Where a robot's wrist bends, a shaft along the forearm drives a reducer at right angles to it through two equal bevel gears, and this is the one on the reducer's input: 108 N m at peak, 2,200 rpm, in grease, 300 a year. Its partner has 20 straight teeth of module 5, and both axes meet at the wrist centre; from that centre, the input shaft runs from 39.5 mm to a shoulder at 64 mm, with four splines of 16 × 20 × 6 mm to DIN 5471 and an M8 thread in its end, and a 1 mm shim to set the mesh lies on the shoulder. A smaller gear pair reaches 35 mm from the centre toward this gear, which must go in through an opening of 118 mm.

Equal gears at right angles mean a 45° cone and 20 teeth here too. That makes 107 mm over the tips, which passes the opening.

The teeth start 39 mm from the centre, 4 mm clear of the small gears, and are 15.6 mm wide along the cone. At their mean radius of 44.5 mm they carry 2.4 kN at peak and bend at about 100 MPa. Case-hardened 16MnCr5 takes that easily.

Behind the teeth a 44 mm hub runs back to 63 mm, where the shim lies. The splined bore is 24 mm long, and its flanks bear about 64 MPa at peak. The shaft ends 0.5 mm inside the gear, so a washer under the M8 screw pulls the gear against the shim and not against the shaft.

The blank is turned and broached. At this number the straight teeth can be milled, with no special bevel cutter. Hardening and grinding of the bore follow, and the pair is lapped together.

The part in build123d (millimetres):

```python
"""Bend bevel gear."""

import math
from typing import NamedTuple
from build123d import *

LEAD = 0.5  # lead-in chamfer
SPLINE_ROOT = 16
SPLINE_D = 20
SPLINE_WIDE = 6
SPLINE_ROOM = 0.1
SHIM = 1  # picked at assembly, to set the mesh


def polar(r, angle):
    return r * math.cos(math.radians(angle)), r * math.sin(math.radians(angle))


def half_section(points):
    """A closed outline (radius, height), ready to be revolved about Z."""
    return Face(Wire.make_polygon([(r, 0, z) for r, z in points]))


class SplineWays(NamedTuple):
    """The four ways of a splined hub."""
    start: float
    end: float

    def cut(self):
        with BuildSketch(Plane.XY.offset(self.start)) as ways:
            for angle in (0, 90):
                Rectangle(SPLINE_D + 2 * SPLINE_ROOM, SPLINE_WIDE, angle)
        extrude(ways.sketch, self.end - self.start, mode=Mode.SUBTRACT)


def gap_flank(module, teeth, backlash, count):
    """One involute flank of the tooth gap that lies on +X, from the root to just past the tip."""
    pitch = module * teeth / 2
    base, root, tip = pitch * math.cos(math.radians(20)), pitch - 1.25 * module, pitch + 1.1 * module
    involute = lambda r: math.tan(math.acos(base / r)) - math.acos(base / r) if r > base else 0
    half = lambda r: (math.pi * module / 2 + backlash) / (2 * pitch) - involute(pitch) + involute(r)
    foot = max(base, root + 0.2 * module)
    return [polar(r, math.degrees(half(r))) for r in (root, *(foot + (tip - foot) * k / (count - 1) for k in range(count)))]


def gap_outline(flank):
    """The closed outline of a tooth gap, from the points of its +Y flank."""
    other = [(x, -y, z) for x, y, z in flank]
    curve = lambda p: Edge.make_three_point_arc(*p) if len(p) == 3 else Edge.make_spline(p)
    return Wire([Edge.make_line(other[0], flank[0]), Edge.make_line(*flank[:2]), curve(flank[1:]),
                 Edge.make_line(flank[-1], other[-1]), curve(other[:0:-1]), Edge.make_line(other[1], other[0])])


class MitreTeeth(NamedTuple):
    """Straight bevel teeth on a 45 degree cone whose apex is the origin, one of them toward +X."""
    module: float
    count: int
    front: float
    backlash: float = 0.15

    def on_back_cone(self, above):
        """Radius and height of a point so far above the pitch circle."""
        return self.module * self.count / 2 + above / math.sqrt(2), self.module * self.count / 2 - above / math.sqrt(2)

    def blank(self):
        (tip, heel), (rim, back) = self.on_back_cone(self.module), self.on_back_cone(-1.7 * self.module)
        return self.front, (2 * tip * self.front / heel, heel, 2 * tip), (2 * tip, back, 2 * rim)

    def flank(self, count=6):
        virtual = self.count * math.sqrt(2)
        laid = [(self.on_back_cone(x - self.module * virtual / 2), y) for x, y in gap_flank(self.module, virtual, self.backlash, count)]
        return [(r, y, z) for (r, z), y in laid]

    def cut(self):
        gap = Solid.make_loft([gap_outline([tuple(size * v for v in p) for p in self.flank()]) for size in (0.6, 1.1)], True)
        add([Rot(0, 0, 360 * (k + 0.5) / self.count) * gap for k in range(self.count)], mode=Mode.SUBTRACT)


def contour(steps, way=1, lead=LEAD):
    """Points (radius, height) of a stepped outside (way 1) or bore (way -1), its standing corners chamfered, but for those on cones and in bores up to 19.5 mm.
    steps: the first height, then (diameter, height that it runs to), with a second diameter on a cone."""
    z, points, runs = steps[0], [], steps[1:]
    for k, (d, top, *cone) in enumerate(runs):
        stands = lambda j: lead and d > 19.5 * (way < 0) and not cone and (not 0 <= j < len(runs) or way * (d - runs[j][0]) > 4 * lead)
        r = d / 2
        points += [(r - way * lead, z), (r, z + lead)] if stands(k - 1) else [(r, z)]
        points += [(r, top - lead), (r - way * lead, top)] if stands(k + 1) else [(cone[0] / 2 if cone else r, top)]
        z = top
    return [p for k, p in enumerate(points) if k == 0 or math.dist(p, points[k - 1]) > 1e-6]


def spun(steps, way=1, lead=LEAD):
    """The half sections between the axis and a stepped contour."""
    runs = [[]]
    for r, z in contour(steps, way, lead):
        runs[-1].append((r, z)) if r else runs.append([])
    return [half_section([(0, run[0][1]), *run, (0, run[-1][1])]) for run in runs if run]


class Round(NamedTuple):
    """A turned piece: its outside, its bore, and what is cut into it afterwards."""
    outside: tuple
    inside: tuple = ()
    cuts: tuple = ()


MODULE = 3


def tip(teeth):
    return MODULE * (teeth + 2)


LARGE_MITRE = MitreTeeth(5, 20, 39)
BEND_BEVEL = Round((*LARGE_MITRE.blank(), (44, 64 - SHIM)), (39, (SPLINE_ROOT, 64 - SHIM)), (SplineWays(39, 64 - SHIM), LARGE_MITRE))
piece = BEND_BEVEL

with BuildPart() as part:
    revolve(spun(piece.outside), Axis.Z)
    if piece.inside:
        revolve(spun(piece.inside, -1), Axis.Z, mode=Mode.SUBTRACT)
    for feature in piece.cuts:
        feature.cut()

result = part.part
```
